Turning this part trims a pipette's dose, because its lower face sets the height of the plunger's first stop. That face is the datum.

- Handle: M22 × 1 internal thread from +5 to +12.5, ending below in a ledge. Under it the bore is 20.2 mm. The part must go 1.5 mm in and 1 mm out from here, and stay below the handle's top, at +15 on the axis.
- A sprung support, 19.5 mm outside and 13.5 mm inside, presses up on the lower face with up to 12 N.
- The plunger's stem, up to 11.7 mm across, slides through the middle.
- The setting must hold by friction, using a 17.5 × 1.5 O-ring.
- A key turns it with 500 N mm through two opposite prongs, 7 mm wide and 7.55 to 9.15 mm from the axis, reaching down to +7.3.
- 50,000 a year.

The thread runs from +6.5 to +11.5, five turns. Its lower end starts 1.5 mm above the handle's ledge, so the ledge itself is the inner stop.

The O-ring sits below the thread in a groove 17.7 mm across. Against the 20.2 mm bore that leaves about 1.23 mm for a 1.5 mm cord, a squeeze of 18%, and this friction holds the setting.

Two pockets, each an arc of 120°, take the prongs down to +7.3. The solid webs between them carry the key's force: 500 / (2 × 8.35) = 30 N each. The pockets also core out what would be a thick ring, and a small hole thins each web.

The bore is 11.9 mm at the top, a close guide for the stem. Below the thread the inside opens to about 15.5 mm, which leaves a skirt some 2 mm thick, 1.1 mm behind the groove, whose end is the stop face.

Acetal suits the sliding thread and stem. Two mould slides form thread and groove.

CAD program (FreeCAD, mm):

```python
"""Calibration nut."""

import math

import FreeCAD as App
import Part
from FreeCAD import Vector

bore_d = 20.2
nut_thread, nut_top, nut_bore = 22, 126, 11.9
nut_boss_r, nut_rim_r = 7.3, 9.4
nut_z = 114.5
nut_thread_z = 121
brake_d = 17.5
brake_z = 116.5
AXIS = Vector(0, 0, 1)


def outline(*points):
    """A closed profile on the XZ plane; its points are (radius, height), and a third number rounds that corner."""
    corners = [Vector(p[0], 0, p[1]) for p in points]
    ends = []  # each corner as one point, or as the three points of its arc
    for i, corner in enumerate(corners):
        if len(points[i]) < 3:
            ends.append([corner])
            continue
        radius = points[i][2]
        before = (corners[i - 1] - corner).normalize()
        after = (corners[(i + 1) % len(corners)] - corner).normalize()
        half = before.getAngle(after) / 2
        reach = radius / math.tan(half)
        inward = (before + after).normalize()
        ends.append([corner + before * reach,
                     corner + inward * (radius / math.sin(half) - radius),
                     corner + after * reach])
    edges = []
    for i, end in enumerate(ends):
        edges.append(Part.LineSegment(ends[i - 1][-1], end[0]).toShape())
        if len(end) == 3:
            edges.append(Part.Arc(*end).toShape())
    return Part.Face(Part.Wire(edges))


top, foot, groove = nut_top - nut_z, nut_thread_z - nut_z, brake_z - nut_z
r, body, thread_r, brake_r = nut_bore / 2, bore_d / 2 - 0.2, nut_thread / 2, brake_d / 2 + 0.1
boss, rim = nut_boss_r, nut_rim_r
nut = outline((boss + 0.5, 0), (body, 0), (body, groove - 1), (brake_r, groove - 1, 0.4), (brake_r, groove + 1, 0.4), (body, groove + 1),
              (body, foot), (thread_r, foot), (thread_r, top), (rim + 0.1, top), (rim, top - 1.5), (boss, top - 1.5),
              (boss - 0.1, top + 1), (r, top + 1), (r + 0.1, foot - 0.5), (boss + 0.4, foot - 0.5, 0.5)).revolve(Vector(), AXIS, 360)
for turn in (-60, 120):  # pockets for the key
    pocket = outline((boss, top - 1.5), (boss + 0.1, top - 4.2, 0.5), (rim - 0.1, top - 4.2, 0.5), (rim, top - 1.5))
    nut = nut.cut(pocket.rotated(Vector(), AXIS, turn).revolve(Vector(), AXIS, 120))
for y in ((boss + rim) / 2, -(boss + rim) / 2):
    nut = nut.cut(Part.makeCylinder(0.9, 3, Vector(0, y, top - 4.2)))

result = nut
Part.show(result)
```
